A mower's battery hatch is held shut by a catch below it. One press with a finger must release it, and it must lock again when slammed. Datum: the axis of a 2 mm pin across the hatch; x toward the hinge, heights from the pin.

- The pin is fixed in two ears, 31.6 mm apart.
- The recess round the button is 22 x 31 mm, corner radius 6 mm, with its floor 10.3 mm down. A slot in that floor runs from x -6.4 to -0.4 and is 13 mm wide; the floor is 2.5 mm thick.
- The fixed catch is 16 mm wide. Its lower face lies 24.2 mm down; its edge is at x -0.3, and its post begins at x 2.2.
- A spring, 5 mm outside and 4 mm inside, pushes up at x 6 with 3.5 N.
- The hatch's seal lifts with about 16 N at the catch.
- Rocking is limited to 12°. Sun and rain; 60,000 a year.

Button and hook are one piece that rocks on the pin, so a press on the front half swings the hook back. At 24.3 mm below the pin, 12° moves it by 24.3 × sin 12° = 5 mm, and it needs only 2.1 mm to clear the catch. Fully pressed, the spring gives 5 N at 6 mm from the pin, so a finger at 8 mm then needs about 4 N. The start takes more, for the hook rubs on the catch. A finger's 9 N also presses the hatch down, and leaves some 7 N of the seal's 16 N on the catch. At a friction of 0.3 that makes 0.3 × 7 × 24.3 = 51 N mm, and the spring adds 3.5 × 6 = 21 N mm: together 72 N mm, or 9 N at 8 mm, which one finger still gives easily.

The hook is 3 mm thick and 12 mm wide. The seal's 16 N acts some 3 mm beside its middle and bends it with 48 N mm, or 48 / 18 = 2.7 MPa, which ASA holds for years in the sun. A slope under the nose pushes the hook aside when the hatch is slammed.

The plate is 20 x 30 mm and 4.4 mm thick, for the pin's bore passes through it. A small spigot keeps the spring in place. The mould parts in the middle, square to the pin: hook and plate then lie in its outline, and a core pin from each half forms the bore.

CAD program (FreeCAD, mm):

```python
"""Hatch button. Built about its pin, which runs along z; y points up."""

import math
import FreeCAD as App
import Part
from FreeCAD import Vector

BUTTON_PIN = 2
BUTTON_X, BUTTON_Z, BUTTON_LENGTH, BUTTON_WIDTH, BUTTON_THICK = -183, 237.3, 20, 30, 4.4
CATCH_Z = 213
BUTTON_SPRING_X = -177


def tan(degrees):
    return math.tan(math.radians(degrees))


def centred(length, width):
    x, y = length / 2, width / 2
    return [(-x, -y), (x, -y), (x, y), (-x, y)]


def inset(corners, by):
    points = [Vector(x, y, 0) for x, y in corners]
    moved = []
    for k, p in enumerate(points):
        come = (p - points[k - 1]).normalize()
        go = (points[(k + 1) % len(points)] - p).normalize()
        q = p + Vector(-come.y - go.y, come.x + go.x, 0) * (by / (1 + come.dot(go)))
        moved.append((q.x, q.y))
    return moved


def stack(low, high, height):
    """A body with flat flanks from the outline low at z = 0 to the outline high."""
    a = [Vector(x, y, 0) for x, y in low]
    b = [Vector(x, y, height) for x, y in high]
    rings = [a[::-1], b]
    for k in range(len(a)):
        rings.append([a[k - 1], a[k], b[k], b[k - 1]])
    faces = [Part.Face(Part.makePolygon(ring + ring[:1])) for ring in rings]
    return Part.makeSolid(Part.Shell(faces))


half, low = BUTTON_THICK / 2, CATCH_Z - BUTTON_Z
hook = [(-3.5, 0), (-3.5, low - 4), (-1.5, low - 4), (1.8, low - 0.8), (1.8, low), (-0.5, low), (-0.5, 0)]

# One end of the button, with rounded long edges
radius, depth = 1.6, BUTTON_WIDTH / 2
narrowing = tan(0.6) * depth
inner_length, inner_thick = BUTTON_LENGTH - 2 * radius, BUTTON_THICK - 2 * radius
wide = stack(centred(BUTTON_LENGTH, inner_thick),
             centred(BUTTON_LENGTH - 2 * narrowing, inner_thick), depth)
tall = stack(centred(inner_length, BUTTON_THICK),
             centred(inner_length, BUTTON_THICK - 2 * narrowing), depth)
rounds = []
for sx, sy, turn in ((1, 1, 0), (-1, 1, 90), (-1, -1, 180), (1, -1, 270)):
    centre = Vector(sx * inner_length / 2, sy * inner_thick / 2, 0)
    corner = Part.makeCone(radius, radius - narrowing, depth, centre, Vector(0, 0, 1), 90)
    corner.rotate(centre, Vector(0, 0, 1), turn)
    rounds.append(corner)
button = wide.multiFuse([tall] + rounds).removeSplitter()

# Rounded corners in the side view
side = Part.makeBox(BUTTON_LENGTH + 0.2, 10, BUTTON_WIDTH,
                    Vector(-(BUTTON_LENGTH + 0.2) / 2, -5, -BUTTON_WIDTH / 2))
side = side.makeFillet(6, [e for e in side.Edges if e.BoundBox.YLength > 9])
button = button.common(side)

button = button.fuse(stack(hook, inset(hook, tan(0.6) * 6), 6)).removeSplitter()
button = button.fuse(button.mirror(Vector(0, 0, 0), Vector(0, 0, 1))).removeSplitter()

spring_seat = Part.makeCone(3.4 / 2, 3.4 / 2 - tan(3) * 2.6, 2.6,
                            Vector(BUTTON_SPRING_X - BUTTON_X, -(half - 1), 0), Vector(0, -1, 0))
button = button.fuse(spring_seat).removeSplitter()  # seats the spring

pin_radius = (BUTTON_PIN + 0.15) / 2
for end in (-1, 1):
    button = button.cut(Part.makeCone(pin_radius, pin_radius + tan(0.5) * BUTTON_WIDTH, BUTTON_WIDTH,
                                      Vector(0, 0, 0), Vector(0, 0, end)))

result = button
Part.show(result)
```
